Wet or gloved fingers twist and pull a flask stopper by this part, which is fixed for good into the stopper's hexagonal polypropylene head, 21.6 mm across flats, and keeps wash water out of the hollow below. Measured down from the head's top face, the recess is 18.4 mm across and 3.5 mm deep, narrowing 1° a side; a groove 0.24 mm deep runs round it at full depth from 1.35 to 1.8 mm, with flanks of 45° above and 20° below, and the floor carries 30 pointed radial teeth, 0.8 mm high and 2 mm wide at the base, centred on a 17.3 mm circle. With 50,000 needed a year, each must bear 100 N of push, 67 N of pull, 105 N mm of twist and 30 N sideways near its top, and survive 121 °C in an autoclave.

Fingers need a flat face to twist and a shape to pull against. I make a tab 16.5 mm high, waisted to 7 mm, and thickened from 3.7 to about 4.4 mm near its top against slipping. Each face has four low ribs. A 30 N sideways push bends it to about 17 MPa, which polypropylene takes.

Polypropylene also stands 121 °C and the snap: the bead must pass a recess about 0.28 mm smaller in radius, about 3% strain if the head gives all of it. The skirt is 0.09 mm oversize on the diameter to keep water out. Its bead has a 20° lead for entry and a 45° back against the pull. Notches in the skirt's end match the floor's teeth, so it fits at any of 30 angles.

It is injection moulded in halves that part in the tab's plane, which frees waist, ribs and bead. A side core forms the hollow and notches.

CAD program (CadQuery, mm):

```python
"""Grip."""

from math import radians, tan

import cadquery as cq

DRAFT, INSIDE_R = 1, 0.6
RECESS_DEPTH, PRESS = 3.5, 0.09  # press on the diameter
BEAD_H, BEAD_Z, BEAD_LAND, BEAD_LEAD, BEAD_BACK = 0.24, -1.5, 0.3, 20, 45  # a closed ring, as high as the head can strip off its core
TEETH, TOOTH_W, TOOTH_H, TOOTH_L = 30, 2, 0.8, 1.6
DOME_D, DOME_H = 18.4, 1.7
DOME_WALL, SKIRT_WALL = 2.2, 1.1
TAB_H, TAB_EDGE_R, TAB_ROOT_R = 16.5, 0.8, 0.4
WAIST_W, WAIST_Z, WAIST_R = 7, 9.4, 14.5
TAB_T, FLARE_T, FLARE_Z = 3.7, 4.8, 12.5
RIB_LENGTHS, RIB_Z, RIB_PITCH = (7, 5.5, 4.5, 3.5), 2.5, 2.9
RIB_W, RIB_H, RIB_R = 0.6, 0.3, 0.25
PIP_D, PIP_H = 1.6, 0.1  # what the gate leaves on the tab


def dome_radius(crown, eave):
    """The radius of the arc that leaves the crown level and ends at the eave."""
    drop = crown[1] - eave[1]
    return (eave[0] ** 2 + drop ** 2) / (2 * drop)


def seat_line(top, press=0, play=0):
    """From the floor up: with play, the wall of the head's recess and its groove; with press, the grip's skirt and its bead."""
    r, low, high = (DOME_D + press) / 2, BEAD_Z - BEAD_LAND, BEAD_Z + play
    line = [(r, -RECESS_DEPTH), (r, low - BEAD_H / tan(radians(BEAD_LEAD))), (r + BEAD_H, low),
            (r + BEAD_H, high), (r, high + BEAD_H / tan(radians(BEAD_BACK))), (r, 0)]
    return [(x + z * tan(radians(DRAFT)), top + z) for x, z in line]


def teeth(floor):
    """A ring of pointed teeth with no flats between: the grip finds them at any angle, and they take its twist."""
    tooth = (
        cq.Workplane("YZ", origin=(-TOOTH_L / 2, 0, 0))
        .polyline([(-TOOTH_W / 2, 0), (TOOTH_W / 2, 0), (0, TOOTH_H)])
        .close()
        .extrude(TOOTH_L)
        .val()
    )
    return (
        cq.Workplane("XY", origin=(0, 0, floor))
        .polarArray((DOME_D - SKIRT_WALL) / 2, 0, 360, TEETH)
        .eachpoint(lambda loc: tooth.moved(loc), True)
    )


def grip_hollow():
    """The room under the dome, with the gaps between the skirt's teeth."""
    r, crown = DOME_D / 2 - SKIRT_WALL, (0, DOME_H - DOME_WALL)
    eave = (r - RECESS_DEPTH * tan(radians(DRAFT)), crown[1] - DOME_H * (2 * r / DOME_D) ** 2)
    return (
        cq.Workplane("XZ")
        .moveTo(*crown)
        .radiusArc(eave, dome_radius(crown, eave))
        .lineTo(r, -RECESS_DEPTH)
        .lineTo(0, -RECESS_DEPTH)
        .close()
        .revolve(360, (0, 0), (0, 1))
        .faces("%CONE").edges(">Z").fillet(INSIDE_R)
        .union(teeth(-RECESS_DEPTH))
    )


# Waisted tab that thickens toward its top, so that fingers do not slip off
waist = (
    cq.Workplane("XZ", origin=(0, FLARE_T, WAIST_Z))
    .rarray(WAIST_W + 2 * WAIST_R, 1, 2, 1)
    .circle(WAIST_R)
    .extrude(2 * FLARE_T)
)
tab = (
    cq.Workplane("YZ", origin=(-DOME_D / 2, 0, 0))
    .lineTo(TAB_T / 2, 0)
    .lineTo(TAB_T / 2, FLARE_Z)
    .tangentArcPoint((FLARE_T / 2, TAB_H), relative=False)
    .lineTo(0, TAB_H)
    .close()
    .extrude(DOME_D)
    .mirror("XZ", union=True)
    .cut(waist)
    .edges().filter(lambda e: round(e.Center().z, 3) not in (0, FLARE_Z))
    .fillet(TAB_EDGE_R)
)

# Domed foot and beaded skirt
skirt = seat_line(0, PRESS)
foot = (
    cq.Workplane("YZ")
    .moveTo(0, DOME_H)
    .radiusArc(skirt[-1], dome_radius((0, DOME_H), skirt[-1]))
    .polyline(skirt[-2::-1] + [(0, -RECESS_DEPTH)], includeCurrent=True)
    .close()
    .revolve(360, (0, 0), (0, 1))
    .faces("<Z").edges().fillet(INSIDE_R)
)
grip = (
    tab.union(foot)
    .edges().filter(lambda e: all(0.1 < end.Z < DOME_H for end in e.Vertices()))
    .fillet(TAB_ROOT_R)
    .cut(grip_hollow())
)

# Ribs on both faces
for i, length in enumerate(RIB_LENGTHS):
    rib = (
        cq.Workplane("XZ", origin=(0, TAB_T / 2 + RIB_H, RIB_Z + i * RIB_PITCH))
        .slot2D(length, RIB_W)
        .extrude(TAB_T + 2 * RIB_H)
        .faces("|Y").edges().fillet(RIB_R)
    )
    grip = grip.union(rib)

pip = cq.Workplane("XY", origin=(0, 0, TAB_H)).circle(PIP_D / 2).extrude(PIP_H)

result = grip.union(pip)
```
